- Carries the power electronics of a battery cart as one unit, about 2 kg in all, over four rubber buffers, 15 high with M4 threads, on a thin floor.
- Datum: cart's middle; x across, y along.
- Buffers at x -164 and 42, y -88 and 64.
- M4 points: two drives at x -194 and -134, y -94 and 56; contactor (-82, -6) and (-82, 54); fuses (-36, -15) and (-36, 63); converter (12, -16) and (12, 64).
- Circuit board on M3 standoffs at x -96 and 44, y -103 and -19.
- Room: x -224 to 56, y -120 to 85, between motors and battery. The battery's socket, 69 above the plate, reaches to x 47 at y -45 to -15.
- Nothing can be reached from below once it is in.
- Jolts at rail joints; damp cold.
- 200 a year.

Since no nut can be held underneath, every unit screws into threads in the plate itself. At 4.76 mm thick, S235 gives an M4 thread almost seven turns, so no inserts are needed.

A flat sheet, 272 × 186 mm with R5 corners, covers all the fixing points and keeps at least 4 mm from motors and battery. It is laser-cut, tapped M4 and M3, and zinc-plated. It needs no folds: the buffers stand close under the loaded area and the load is only 2 kg.

Four 4.5 mm holes take the buffers' screws from above, so the plate can be lifted out with its units on. First the battery must come out, because its socket stands 5 mm over the plate's edge, and the circuit board must come off, because it covers one of these screws. It weighs 272 × 186 × 4.76 mm × 7.85 g/cm³ = 1.9 kg. That is heavier than a folded thin sheet, but saves fourteen loose nuts and the folding.

CAD program (CadQuery, mm):

```python
"""Electrical plate. Drawn where it lies in the cart in x and y, with its underside on z = 0"""

import cadquery as cq

MEDIUM = 4.76
CLEARANCE_HOLE = {3: 3.4, 4: 4.5, 5: 5.5, 6: 6.6, 8: 9, 10: 11, 12: 12.5, 14: 15}
ELECTRICS, ELECTRICS_AT = (272, 186), (-84, -19)
MOUNTS = [(x, y) for x in (-164, 42) for y in (-88, 64)]


class Unit:
    def __init__(self, at, size, ears):  # a box with two fixing ears, ears apart along y
        self.at, self.size, self.ears = at, size, ears


TRAVEL_DRIVE, LIFT_DRIVE = Unit((-194, -19), (48, 136, 62), 150), Unit((-134, -19), (48, 136, 62), 150)
CONTACTOR, FUSE, CONVERTER = Unit((-82, 24), (40, 44, 52), 60), Unit((-36, 24), (26, 64, 24), 78), Unit((12, 24), (48, 66, 26), 80)
BOARD_INSET = 5
INTERFACE_BOARD = (150, 94)
INTERFACE_AT = (-26, -61)
BOTH = (-1, 1)


def corners(size, about=(0, 0)):
    """The four corners of a rectangle."""
    return [(about[0] + i * size[0] / 2, about[1] + j * size[1] / 2) for i in BOTH for j in BOTH]


def board_holes(size, about=(0, 0)):
    return corners((size[0] - 2 * BOARD_INSET, size[1] - 2 * BOARD_INSET), about)


def ears(unit):
    return [(unit.at[0], unit.at[1] + s * unit.ears / 2) for s in BOTH]


UNIT_SCREWS = [p for unit in (TRAVEL_DRIVE, LIFT_DRIVE, CONTACTOR, FUSE, CONVERTER) for p in ears(unit)]

plate = (
    cq.Workplane("XY")
    .center(*ELECTRICS_AT)
    .rect(*ELECTRICS)
    .extrude(MEDIUM)
    .edges("|Z")
    .fillet(5)
)

holes = (
    cq.Workplane("XY")
    .pushPoints(MOUNTS)
    .circle(CLEARANCE_HOLE[4] / 2)
    .extrude(MEDIUM)
    .pushPoints(UNIT_SCREWS)
    .circle(4 / 2)
    .extrude(MEDIUM)
    .pushPoints(board_holes(INTERFACE_BOARD, INTERFACE_AT))
    .circle(3 / 2)
    .extrude(MEDIUM)
)

result = plate.cut(holes)
```
